In a robot's wrist joint, this piece carries the reducer's turning output into the next link, with up to 28 N m. Take the reducer's output face as zero, with positive heights toward the next link.

The output is a Ø45 pilot, 3 mm proud of a stationary Ø54 body, with eight M3 threads on Ø34. An Ø18 motor shaft at the centre ends at +1 mm. A Ø9.97 cable tube with an 8 mm bore must be held on the axis, its end at +7 mm. The next link's socket has a 76 mm bore, its floor at +5 and its mouth at -4 mm, and eight radial M3 screws and a 3 mm pin at +0.25 mm. The joint's housing begins at -7 mm and must not be touched. In the gap before it, a loose slide ring with a 76.3 mm bore, 2.3 mm thick, lies on the socket's mouth and must be kept on the axis. 600 a year.

Everything here is round and must run true, so it is turned, from 7075-T6, whose strength suits M3 threads and a thin web. The rim is 75.95 mm across, to slide into the socket, and 11.3 mm high. It reaches 2.3 mm past the socket's mouth to carry the slide ring, and stops 0.7 mm short of the housing.

A 5 mm web joins the rim to the reducer. A recess of 45.05 mm, 2.5 mm deep, centres it on the pilot, and reliefs leave 0.5 mm to the stationary body and to the motor shaft. At 28 N m and a friction of 0.15, each of the eight screws must clamp with 28 / (0.017 x 8 x 0.15) = 1.4 kN. Their heads sink 1 mm.

A 19 mm hub stands 3 mm out of the web. With it, the cable tube's press seat is 5.5 mm long, over a 1 mm ledge that stops the tube.

The model, in CadQuery:

```python
"""Small output flange. The reducer's output face is at z = -52, and the next link lies toward -z."""

import cadquery as cq

LEAD = 0.5  # lead-in chamfer
SLIP, PRESS, BEARING_FIT, GLUE_GAP = 0.05, 0.03, 0.01, 0.03  # on the diameter
RUN_OUT = {3: 2, 4: 2.5, 6: 3.5, 8: 4}  # a blind tapped hole goes on past its screw
CLEAR = {2.5: 2.9, 3: 3.4, 4: 4.5, 5: 5.5, 6: 6.6, 8: 9, 10: 11}
CAP_HEAD = {2.5: (4.5, 2), 3: (5.5, 2.5), 4: (7, 3), 5: (8.5, 4), 6: (10, 5), 8: (13, 6), 10: (16, 8)}  # ISO 4762: head, key
PIN_D, PIN_L = 3, 8  # ISO 2338 pin that clocks each seam


class NarrowSeam:
    seat, band = 82, 8.5
    bore, depth = 76, 9
    screws, thread, screw_l = 8, 3, 8


SUNK = 0.2  # screw heads under the band's seat
SEAM_GAP = 3
END_PLAY = 0.7
PILOT, SPIGOT, AIR = 2.5, 1.5, 0.5
HEAD_SINK = 1


def stacked(j):
    """Works out the levels of a module's stack from the lengths of its parts."""
    j.mouth = j.end - SEAM_GAP
    j.flange_end = j.mouth - j.seam.depth
    j.hub_end = j.flange_end - j.thread
    j.out_face = j.seat - j.out_h
    j.tube_d = j.tube_bearing[0] - GLUE_GAP
    j.tube_z = j.hub_end + 1
    return j


@stacked
class Small:
    """The three wrist joints."""
    seam = NarrowSeam
    end = -45
    seat = -33
    gear_body = 54  # strain wave unit 14
    out_d, out_h, out_circle, screws, thread = 45, 19, 34, 8, 3
    gear_shaft = 18
    tube_bearing, tube_bore = (10, 15, 4), 8  # 6700


def spigot_holes(body, seam, mouth):
    """The male half of a seam: tapped holes and the reamed hole of the pin."""
    z = mouth - seam.band / 2
    depth = seam.screw_l + RUN_OUT[seam.thread]
    screw_hole = (
        cq.Workplane("YZ", origin=(seam.seat / 2 - SUNK - depth, 0, z))
        .circle(seam.thread / 2)
        .extrude(depth)
    )
    for k in range(seam.screws):
        body = body.cut(screw_hole.rotate((0, 0, 0), (0, 0, 1), (k + 0.5) * 360 / seam.screws))
    pin_hole = (
        cq.Workplane("YZ", origin=(seam.seat / 2 - AIR - PIN_L - 1, 0, z))
        .circle((PIN_D - BEARING_FIT) / 2)
        .extrude(PIN_L + 1)
    )
    return body.cut(pin_hole)


j = Small

tube, spigot, top = j.tube_bearing[0], j.seam.bore - SLIP, j.end - END_PLAY
seat = j.tube_d - PRESS
hub_r, spigot_r, body_r = (tube + 9) / 2, spigot / 2, (j.gear_body + 2) / 2
pilot_r, shaft_r, seat_r = (j.out_d + SLIP) / 2, (j.gear_shaft + 3) / 2, seat / 2
pilot_z, seat_z = j.out_face + PILOT, j.out_face - SPIGOT

part = (
    cq.Workplane("XZ")
    .polyline([
        (j.tube_bore / 2, j.hub_end),
        (hub_r - LEAD, j.hub_end), (hub_r, j.hub_end + LEAD),
        (hub_r, j.flange_end),
        (spigot_r - LEAD, j.flange_end), (spigot_r, j.flange_end + LEAD),
        (spigot_r, top - LEAD), (spigot_r - LEAD, top),
        (body_r, top), (body_r, pilot_z),
        (pilot_r + LEAD, pilot_z), (pilot_r, pilot_z - LEAD),
        (pilot_r, j.out_face), (shaft_r, j.out_face), (shaft_r, seat_z),
        (seat_r + LEAD, seat_z), (seat_r, seat_z - LEAD),
        (seat_r, j.tube_z), (j.tube_bore / 2, j.tube_z),
    ])
    .close()
    .revolve(360, (0, 0, 0), (0, 1, 0))
)

bolts = (
    cq.Workplane("XY", origin=(0, 0, j.flange_end))
    .polarArray(j.out_circle / 2, 180 / j.screws, 360, j.screws)
)
part = part.cut(bolts.circle(CLEAR[j.thread] / 2).extrude(j.out_face - j.flange_end))
part = part.cut(bolts.circle((CAP_HEAD[j.thread][0] + 1) / 2).extrude(HEAD_SINK))
part = spigot_holes(part, j.seam, j.mouth)

result = part
```
